We need the first gear of a servo's reduction, the one on the motor shaft. Heights are from the motor's mounting face.

- Shaft: 1.5 mm across, 1.35 mm over its flat; the flat runs from 2.6 mm to the shaft's end at 4.6 mm.
- Mating wheel: aluminium, 51 teeth, module 0.3, 20°, profile shift −0.35, axis 9.0 mm away, face from 3.2 to 4.4 mm.
- Ratio 5.67:1.
- Another wheel turns above, from 4.85 mm.
- The part must pass through a 4.8 mm hole with the motor.
- Torque up to 10.2 mN·m, reversing constantly; up to 39,000 rpm.
- Greased, warm. 10,000 a year.

The ratio and the 9 mm centre distance leave 9 teeth at module 0.3. A shift of +0.35 balances the wheel's, keeps the distance and reduces undercut at so few teeth.

The tooth load is 10.2 / 1.35 = 7.6 N, small enough for brass, which turns, broaches and hobs easily at this size.

The roots are 2.16 mm across and the bore is 1.525 mm, so only 0.32 mm of metal is left at the thinnest. A press fit could split that. The bore is therefore D-shaped with 0.025 mm of play: the flat drives the gear and retaining compound holds it.

A width of 2.0 mm uses the whole flat. It covers the 1.2 mm wheel with 0.6 mm to spare below and 0.2 mm above, and stays 0.2 mm under the next wheel. The tips measure 3.5 mm, so the pinion passes the hole.

CAD program (build123d, mm):

```python
"""Motor pinion. Its hub is too thin to be pressed on: the shaft's flat drives it, and retaining compound keeps it there.

z = 0 is its lower face, 2.6 mm above the motor's mounting face.
"""

import math
from typing import NamedTuple
from build123d import *

PRESSURE_ANGLE = 20


class Gear(NamedTuple):
    module: float
    teeth: int
    shift: float
    width: float
    backlash: float = 0.02

    @property
    def pitch_d(self):
        return self.module * self.teeth

    @property
    def tip_d(self):
        return self.pitch_d + 2 * self.module * (1 + self.shift)

    @property
    def root_d(self):
        return self.tip_d - 4.5 * self.module


MOTOR_PINION = Gear(0.3, 9, 0.35, 2.0)
MOTOR_SHAFT_D, MOTOR_SHAFT_FLAT, PINION_PLAY = 1.5, 1.35, 0.025
RIGHT = (Align.MIN, Align.CENTER)


def polar(radius, angle):
    return radius * math.cos(angle), radius * math.sin(angle)


def teeth(gear, tip_d=None, grip=0.0):
    """An involute outline with its first tooth on +x. tip_d shortens the teeth; grip thins them, for a hole that they are pressed into."""
    m, pressure, pitch = gear.module, math.radians(PRESSURE_ANGLE), 2 * math.pi / gear.teeth
    base, root, tip = gear.pitch_d / 2 * math.cos(pressure), gear.root_d / 2, (tip_d or gear.tip_d) / 2
    thickness = m * (math.pi / 2 + 2 * gear.shift * math.tan(pressure)) - gear.backlash - grip

    def half_angle(radius):
        roll = math.acos(base / radius)
        return thickness / gear.pitch_d + math.tan(pressure) - pressure - math.tan(roll) + roll

    foot = max(base, root + 0.4 * m)
    flank = [(r, half_angle(r)) for r in (foot, 0.55 * foot + 0.45 * tip, tip)]
    root_fillet = [flank[0], (root + 0.12 * m, half_angle(foot) + 0.1 * m / root), (root, half_angle(foot) + 0.35 * m / root)]
    arcs = [[(r, side * a) for r, a in arc] for arc in (flank, root_fillet) for side in (-1, 1)]
    arcs += [[(tip, side * half_angle(tip)) for side in (-1, 0, 1)], [root_fillet[-1], (root, pitch / 2), (root, pitch - root_fillet[-1][1])]]
    face = Face(Wire([Edge.make_three_point_arc(*[polar(r, k * pitch + a) for r, a in arc]) for k in range(gear.teeth) for arc in arcs]))
    return face if face.normal_at().Z > 0 else -face


def d_section(d, over_flat):
    """A round with one flat, toward +x."""
    with BuildSketch() as section:
        Circle(d / 2)
        with Locations((over_flat - d / 2, 0)):
            Rectangle(d, d, align=RIGHT, mode=Mode.SUBTRACT)
    return section.face()


def pinion_hole():
    return d_section(MOTOR_SHAFT_D + PINION_PLAY, MOTOR_SHAFT_FLAT + PINION_PLAY)


with BuildPart() as part:
    extrude(teeth(MOTOR_PINION), amount=MOTOR_PINION.width)
    extrude(pinion_hole(), amount=MOTOR_PINION.width, mode=Mode.SUBTRACT)

result = part.part
```
